When a robot is lifted, its wheel arms drop. Please design the stop that ends this swing softly at 5° from level.

Take the arm's pivot as datum, with the arm level. The flat underside of the robot's frame is 51.24 mm above the pivot. The stop rides on the arm, centred 85 mm behind the pivot, in a 15.5 mm hole through a 6.35 mm steel plate. That plate lies on a castor's top plate, whose upper face is 25.5 mm above the pivot and closes the hole from below. As the arm drops, this end rises toward the frame.

The wheel's weight presses the stop with about 35 N; allow 100 N for a jolt. It should stay in place by itself and make no noise against painted steel. Indoors, dry. 200 a year.

A plain length of TPU rod is enough: it is soft against paint, needs no tool and is only sawn to length. I choose 16 mm rod for the 15.5 mm hole, so it is squeezed in and holds without glue or a screw. The castor's plate beneath carries the load.

The length sets the angle. At 5° the rod's far edge touches first, 85 + 8 = 93 mm behind the pivot. On the arm, the top must therefore stand (51.24 − 93 × sin 5°) / cos 5° = 43.3 mm above the pivot. Less the 25.5 mm of its seat, that gives 17.8 mm.

About 11.4 mm of it stands free above the steel plate. Spread over the full face, 100 N is 0.5 MPa. First contact is on the edge, so the rod gives a little there, which softens the stop.

The part in build123d (millimetres):

```python
"""Droop stop. Its foot is at z = 0, on the castor's plate, 25.5 above the pivot.

The constants give heights from the floor, and y rearward from the wheel's axle.
"""

import math
from build123d import *

PLATE = 4.76
BASE_Z = 121
BASE_UNDER = BASE_Z - PLATE
CASTOR_H = 90.5
PIVOT_Y, PIVOT_Z, SWING = 95, 65, 5  # degrees each way
BUFFER_D = 16
BUMP_Y = 4
DROOP_Y = 180
BUMP_TOP, DROOP_TOP = (PIVOT_Z + (BASE_UNDER - PIVOT_Z - (abs(y - PIVOT_Y) + BUFFER_D / 2) * math.sin(math.radians(SWING))) / math.cos(math.radians(SWING)) for y in (BUMP_Y, DROOP_Y))
DROOP_L = DROOP_TOP - CASTOR_H
UP = (Align.CENTER, Align.CENTER, Align.MIN)


def rounds(d, z, at=((0, 0),), mode=Mode.ADD):
    """Upright cylinders between two heights."""
    with Locations(*[(x, y, min(z)) for x, y in at]):
        Cylinder(d / 2, abs(z[1] - z[0]), align=UP, mode=mode)


d = BUFFER_D
length = DROOP_L

with BuildPart() as piece:
    rounds(d, (0, length))

result = piece.part
```
